Design the spring contact for each end of a row of three LR44 cells in a toy; it takes one soldered lead and passes 0.2 A at most. Measured in mm from the middle of the row, y along it, with z = 0 at the body's seam, the cells' axis is at z = -3.9 and the row is 15.0 to 16.2 long. Each contact drops from above into a plastic holder whose top is at z = 0. The holder has a pocket 6.4 wide with its floor at z = -5.5, a rib behind with its face at y = 10.6, and a window 3.8 wide toward the cells. A rib of the upper shell comes down to z = 4.7. Cells are pushed in from below past a sloping lip that ends at z = -6.6, and must not catch the spring. We need 400,000 a year.

The spring has to follow 0.6 mm of difference at each end of the row, so it needs length in a narrow space. I fold it like a hairpin: a plate goes down into the pocket, and a leaf 3.4 mm wide turns over at the top and comes down in front of it, bulging toward the cells. The leaf pushes its own plate against the holder, so no other piece sets the force.

The leaf must press on the cells, not just reach them. With a second bend of 82.2 degrees its bulge would stand at y = 8.1, where it only touches the longest row and falls 0.6 mm short of the shortest at each end. So I open that bend to 74.5 degrees. That brings the free bulge to y = 7.14, so that the longest row presses it back by 0.96 mm and the shortest by 0.36 mm, and leaves the leaf's tip at y = 8.6, still beyond the end of the longest row. The model shows the leaf free, as it is made.

Phosphor bronze strip of 0.2 mm springs, conducts and solders. At this number it is blanked in a press, folded on a multi-slide and nickel plated.

Small barbs on the plate's edges bite into the pocket, and shoulders stop on the holder's top at z = 0. A tag with a 0.8 mm hole stands up to z = 3.9, clear of the plastic, so the soldered lead does not foul the holder. The leaf's lower end turns back toward the plate, out of the cell's way.

The model, in build123d:

```python
"""Contact."""

import functools
from build123d import *

GRIP = 0.09
CONTACT_Y, PLATE_W, PLATE_Z, TAG_W, TAG_TOP, TAG_HOLE = 10.6, 6.4, -4.5, 1.8, 3.9, 0.8  # the contact's barbed plate and its solder tag
STRIP_W, STRIP_T, STRIP_R = 3.4, 0.2, 0.4  # its leaf, folded down from the top of the plate
STRIP = [(8.5, 90), (0.3, 74.5), (7.35, 39.8), (3.4, 0)]  # straight, then bend, with the leaf free: the longest row presses it back by 0.96 mm, the shortest by 0.36


def strip_line():
    """The middle of the contact strip in y and z: up the plate, over the fold, and down as a leaf that bulges toward the cells."""
    r = STRIP_R + STRIP_T / 2
    here, heading, edges = Vector(CONTACT_Y - STRIP_T / 2, PLATE_Z), Vector(0, 1), []
    for length, bend in STRIP:
        edges.append(Edge.make_line(here, here := here + heading * length))
        if bend:
            centre = here + heading.rotate(Axis.Z, 90) * r
            mid, end = (centre + (here - centre).rotate(Axis.Z, bend * f) for f in (0.5, 1))
            edges.append(Edge.make_three_point_arc(here, mid, end))
            here, heading = end, heading.rotate(Axis.Z, bend)
    return Wire(edges)


def plate_outline():
    """The contact's plate in x and z, from one side of the leaf round to the other: barbs bite in the holder, shoulders stop on it, and the tag stands clear of the plastic."""
    leaf, edge, neck = STRIP_W / 2, PLATE_W / 2, 1.4
    ear, bite = leaf + 0.4 + TAG_W, edge + 0.035 + GRIP / 2  # the pocket has drafted out by 0.035 at the barbs
    side = [(ear, 0), (edge, 0), (edge, -1.2), (edge - 0.3, -2), (bite, -2), (bite, -2.3), (edge - 0.4, PLATE_Z)]
    return [(leaf, neck), (ear, neck), *side, *((-x, z) for x, z in side[::-1]), (-ear, TAG_TOP), (TAG_W - ear, TAG_TOP), (TAG_W - ear, neck), (-leaf, neck)]


TAG = (-STRIP_W / 2 - 0.4 - TAG_W / 2, TAG_TOP - TAG_W / 2)  # x and z of the tag's hole


@functools.cache
def make_contact():  # the leaf presses its own plate on the rib behind it, so no other piece sets its force
    path = Plane.YZ * strip_line()
    with BuildPart() as contact:
        with BuildSketch(Plane(path @ 0, x_dir=(1, 0, 0), z_dir=path % 0)):
            Rectangle(STRIP_W, STRIP_T)
        sweep(path=path)
        with BuildSketch(Plane.XZ.offset(-CONTACT_Y)):
            Polygon(*plate_outline()[::-1], align=None)
            with Locations(TAG):
                Circle(TAG_HOLE / 2, mode=Mode.SUBTRACT)
        extrude(amount=STRIP_T)
    return contact.part


result = make_contact()
```
